- Closes a valve chamber in a pump's brass head and holds the valve set down in it. Taken out on site to change the valve.
- Datum: the machined face round the chamber's mouth.
- Chamber: tapped M22 x 1.5 to 14.5 mm deep, with a counterbore at the mouth, 22.6 mm wide and 3.5 mm deep, for an O-ring.
- Valve set: its top lies 12 mm below the datum and must be held there.
- Neighbours: identical plugs 36 mm away in a row; a socket must fit over each.
- Load: 155 bar over the counterbore's width, pulsing 950 times a minute.
- Spray and detergent outside, water to 60 °C inside.
- 30,000 a year, six to a pump.

Pressure pushes out with 15.5 MPa x 401 mm² = 6.2 kN. The M22 x 1.5 shank ends 12 mm down, exactly on the valve set, and engages about 7.5 mm of thread below the counterbore.

The plug is CW617N brass, hot forged with its hexagon, then turned, threaded and chromed. Forging suits 30,000 a year and gives the head its shape without cutting: 24 mm across flats, on a flange 30.5 mm wide that stops on the chamber's face. Between two flanges 5.5 mm stay free, and a socket clears the next plug.

Under the flange a neck of 19.4 mm, 2.8 mm long, holds a 2 mm O-ring. The counterbore squeezes it to 1.6 mm, or 20%. A dimple, 14 mm wide and 9 mm deep, is forged into the top. It takes out metal that carries nothing and ends level with the flange's underside, so the threaded shank stays solid.

The part in FreeCAD (millimetres):

```python
"""Valve plug. The underside of the flange is z = 0."""

from math import cos, radians, tan
import FreeCAD as App
import Part
from FreeCAD import Vector

FORGE_DRAFT = 1.5
PLUG_THREAD = (22, 1.5, 14.5)
PLUG_AF, PLUG_H, PLUG_FLANGE, DIMPLE_D = 24, 9, (30.5, 3), 14
PLUG_L, PLUG_NECK, DIMPLE_DEPTH = 12, 19.4, 9
WIDE_GROOVE = 2.8
HEX_ROUND = 1.5

Z = Vector(0, 0, 1)


def slope(angle):
    return tan(radians(angle))


def turned(*points):
    """The solid that an outline of (diameter, z) gives about z."""
    outline = [Vector(d / 2, 0, z) for d, z in points]
    face = Part.Face(Part.makePolygon(outline + outline[:1]))
    return face.revolve(Vector(0, 0, 0), Z, 360)


def forged_hexagon(z, height):
    """Hexagon with rounded corners, drafted from its full size at z."""
    inset = height * slope(FORGE_DRAFT)
    corner = (PLUG_AF / 2 - HEX_ROUND) / cos(radians(30))  # from the axis to the centre of a rounding
    half = PLUG_AF / 2

    # a slab across two opposite flats, as long as the flats are wide
    section = [
        Vector(-corner / 2, -half, z),
        Vector(-corner / 2, half, z),
        Vector(-corner / 2, half - inset, z + height),
        Vector(-corner / 2, -half + inset, z + height),
    ]
    slab = Part.Face(Part.makePolygon(section + section[:1])).extrude(Vector(corner, 0, 0))

    # a sixth of a cone rounds each corner
    centre = Vector(corner, 0, z)
    rounding = Part.makeCone(HEX_ROUND, HEX_ROUND - inset, height, centre, Z, 60).rotated(centre, Z, -30)

    slabs = [slab.rotated(Vector(0, 0, 0), Z, 60 * i) for i in range(3)]
    roundings = [rounding.rotated(Vector(0, 0, 0), Z, 60 * i) for i in range(6)]
    return slabs[0].multiFuse(slabs[1:] + roundings).removeSplitter()


def plug_crown():
    """Hexagon and flange, as forged."""
    d, t = PLUG_FLANGE
    return (
        forged_hexagon(t, PLUG_H - t)
        .common(turned((0, 0), (PLUG_AF + 6, 0), (PLUG_AF + 6, PLUG_H - 2), (PLUG_AF - 1, PLUG_H), (0, PLUG_H)))
        .fuse(turned((0, t), (d - 1, t), (d, t - 0.5), (d - 0.2, 0), (0, 0)))
    )


def plug_dimple():
    bottom = PLUG_H - DIMPLE_DEPTH
    dimple = turned((0, bottom), (DIMPLE_D - 2 * DIMPLE_DEPTH * slope(8), bottom), (DIMPLE_D, PLUG_H), (0, PLUG_H))
    rim = min(dimple.Edges, key=lambda e: e.CenterOfMass.z)
    return dimple.makeFillet(5.5, [rim])


d = PLUG_THREAD[0]
result = (
    plug_crown()
    .fuse(turned((0, 0), (PLUG_NECK, 0), (PLUG_NECK, -WIDE_GROOVE), (d, -WIDE_GROOVE), (d, 1 - PLUG_L), (d - 2, -PLUG_L), (0, -PLUG_L)))
    .cut(plug_dimple())
    .removeSplitter()
)
Part.show(result)
```
